- A removable wall panel is held along one edge from behind, by a hook at the end of each of its four ribs. Design the hook.
- Datum: the back of the panel's sheet at a rib's end; x runs outward along the panel, y into the cabinet.
- Rib: a 1 mm web, 50 mm high, that ends at x = 0.
- The panel's side lip starts at x = 3, with its near face at y = 8. The panel's corner bend starts at x = 20.
- Jamb: it fills y = 14 to 39 from x = 5 outward. The edge to catch is 1.5 mm thick, at y = 39.
- A foam gasket, 8 mm free, must be squeezed to 5.
- Load: 437 N of air pressure and 380 N of foam, shared by eight rib ends.
- To come off, the panel swings 3° about this edge, then slides.
- When fitted, it stands on a shelf 3 mm below the lowest rib.
- 2400 a year, in filtered air.

On average a hook sees (437 + 380) / 8 = 102 N, pulling the panel into the chamber. A flat plate on edge takes that easily, so the part is laser-cut from 3 mm stainless 304 without a bend.

- **Root:** it laps the rib's web by 30 mm over its full 50 mm height, as room for the weld. Under the lowest rib, the 3 mm plate also stands on the shelf.
- **Hook:** it reaches 17 mm out, 12 past the jamb's edge, and bears at y = 39. It is 11 mm deep there: 102 x 5.75 / (3 x 11² / 6) = 10 MPa.
- **Lead-in:** the last 7 mm slope back by 3. With the foam still free, the panel stands 3 mm too far out, and the slope draws it in.
- **Nose:** 20 mm long and 8 high. It fills the space under the side lip, backs it and stops before the panel's bend.

The corners are rounded to 2 mm.

CAD program (build123d, mm):

```python
"""Rib hook."""

from build123d import *

DEPTH = 1500
PAN_R = 2
T = 1
DOUBLER_T = 3
JAMB_D = 180
BAY_W = DEPTH - 2 * JAMB_D
STILE_H = 24
PANEL_D = 15
NOZZLE_PANEL_L = 1176
GASKET_GAP = 5
RIB_L = BAY_W - 10
RIB_H = 50
RIB_END_L, HOOK_L, HOOK_LEAD = 30, 17, (7, 3)


def rib_end(*hook):
    """A plate under a rib's web, which ends at x = 0; y runs from the panel's back. Its nose carries the rib on under the side lip."""
    nose, high = (NOZZLE_PANEL_L - RIB_L) / 2 - PAN_R - T, PANEL_D - GASKET_GAP - 2 * T
    with BuildPart() as part:
        with BuildSketch() as outline:
            Polygon((-RIB_END_L, 0), (nose, 0), (nose, high), (0, high), *(hook or [(0, RIB_H)]), (-RIB_END_L, RIB_H), align=None)
            fillet(outline.vertices(), 2)
        extrude(amount=DOUBLER_T)
    return part.part


behind = PANEL_D + STILE_H

result = rib_end((0, behind), (HOOK_L - HOOK_LEAD[0], behind), (HOOK_L, behind + HOOK_LEAD[1]), (HOOK_L, RIB_H))
```
